This gear turns the steering column of a small electric boat drive. Datum: the column's axis and the gear's underside, X forward. Its pinion has 17 teeth, module 2, 20° pressure angle, 12 mm wide, each tooth thinned by 0.15 mm, with its axis at X 51. The pinion and the column pass at most 13 N m between them.

The gear sits on a sleeve head with a spigot 28.95 mm across and 6 mm high, and two M4 threads at 18 mm radius, 35° either side of forward. A depth clamp, 46 mm across, sits on top of it with its underside at Z 23; the same screws pass through both. A cover with a 47 mm hole closes round the part between teeth and clamp.

A fixed lug, 20 mm wide, stands from 25 to 42 mm behind the axis and reaches Z 10. It must stop the steering at ±50°. Spray and silt get in. 40 a year.

The 51 mm centre distance and the 17-tooth pinion fix 34 teeth, so the ratio is 2:1. The teeth are 10 mm wide, inside the pinion's 12. At 13 N m they carry 13 / 0.034 = 382 N, about 51 MPa at the root by Lewis. That suits 6061-T6, hard-anodised against wear and salt. The blank is turned, then hobbed, with each tooth 0.15 mm thin; with the pinion's 0.15 mm that makes 0.3 mm of backlash.

The column only turns through 100°, so the teeth behind it never work. I mill them away to make a gap for the lug. Its ends are cut so that they lie flat on the lug's sides at 50°, and the gear is its own stop. The gap is 10.5 mm deep, 0.5 mm above the lug's top.

A 46 mm hub rises 13 mm above the teeth and carries the clamp at Z 23, with 0.5 mm of play in the cover. The 29 mm bore centres on the spigot, and two 4.5 mm holes take the screws.

CAD program (build123d, mm):

```python
"""Steering gear."""

from math import acos, cos, degrees, pi, radians, sin, sqrt, tan
from build123d import *

HELM_STOP = 50
LUG_W = 20
COLLAR_D = 46
COLLAR_SCREWS = [(18, a) for a in (-35, 35)]
GEAR_MODULE = 2
GEAR_TEETH = 34
PRESSURE_ANGLE = 20
BACKLASH = 0.15
GEAR_W = 10
GEAR_BORE = 29
GEAR_HUB_H, GAP_R, GAP_CORNER, GAP_DEPTH = 13, 21, 4.5, 10.5  # the hub lifts the clamp above the guard; floor of the gap for the stop lug
GUARD_R = 40
CLEAR = {3: 3.4, 4: 4.5, 5: 5.5, 6: 6.6, 8: 9}
ON_FLOOR = (Align.CENTER, Align.CENTER, Align.MIN)


def sind(angle):
    return sin(radians(angle))


def cosd(angle):
    return cos(radians(angle))


def polar(radius, angle, centre=(0, 0)):
    return (centre[0] + radius * cosd(angle), centre[1] + radius * sind(angle))


def gear_outline(teeth):
    """Involute teeth with rounded roots; one of them points along X."""
    pitch, rounding, step = GEAR_MODULE * teeth / 2, 0.4 * GEAR_MODULE, 360 / teeth
    base, tip, root = pitch * cosd(PRESSURE_ANGLE), pitch + GEAR_MODULE, pitch - 1.25 * GEAR_MODULE
    involute = lambda r: degrees(tan(acos(min(base / r, 1))) - acos(min(base / r, 1)))
    half = lambda r: degrees((pi * GEAR_MODULE / 2 - BACKLASH) / (2 * pitch)) + involute(pitch) - involute(r)
    radii = [root + rounding + (tip - root - rounding) * k / 8 for k in range(9)]
    foot = half(radii[0]) + degrees(rounding / root)
    with BuildSketch() as outline:
        with BuildLine():
            for angle in (k * step for k in range(teeth)):
                rising, falling = (Spline(*[polar(r, angle + way * half(r)) for r in radii]) for way in (-1, 1))
                RadiusArc(polar(root, angle - foot), rising @ 0, rounding)
                RadiusArc(rising @ 1, falling @ 1, -tip)
                RadiusArc(falling @ 0, polar(root, angle + foot), rounding)
                RadiusArc(polar(root, angle + foot), polar(root, angle + step - foot), -root)
        make_face()
    return outline.sketch


def gear_gap():
    """Where the stop lug lies, behind the teeth that work: at full helm an end of the gap meets the lug's side."""
    reach = GUARD_R + 5
    inner, outer = (polar(LUG_W / 2, 90 - HELM_STOP, polar(along, 180 - HELM_STOP)) for along in (sqrt(GAP_R ** 2 - LUG_W ** 2 / 4), reach))
    ends = [inner, (inner[0], -inner[1])]
    with BuildSketch() as gap:
        with BuildLine():
            Polyline(ends[0], outer, (-reach, outer[1]), (-reach, -outer[1]), (outer[0], -outer[1]), ends[1])
            ThreePointArc(ends[1], (-GAP_R, 0), ends[0])
        make_face()
        fillet(gap.vertices(), GAP_CORNER)
    return gap.sketch


with BuildPart() as gear:
    extrude(gear_outline(GEAR_TEETH), amount=GEAR_W)
    Cylinder(COLLAR_D / 2, GEAR_W + GEAR_HUB_H, align=ON_FLOOR)
    extrude(gear_gap(), amount=GAP_DEPTH, dir=(0, 0, 1), mode=Mode.SUBTRACT)
    Hole(GEAR_BORE / 2)
    with Locations(*[polar(*p) for p in COLLAR_SCREWS]):
        Hole(CLEAR[4] / 2)

result = gear.part
```
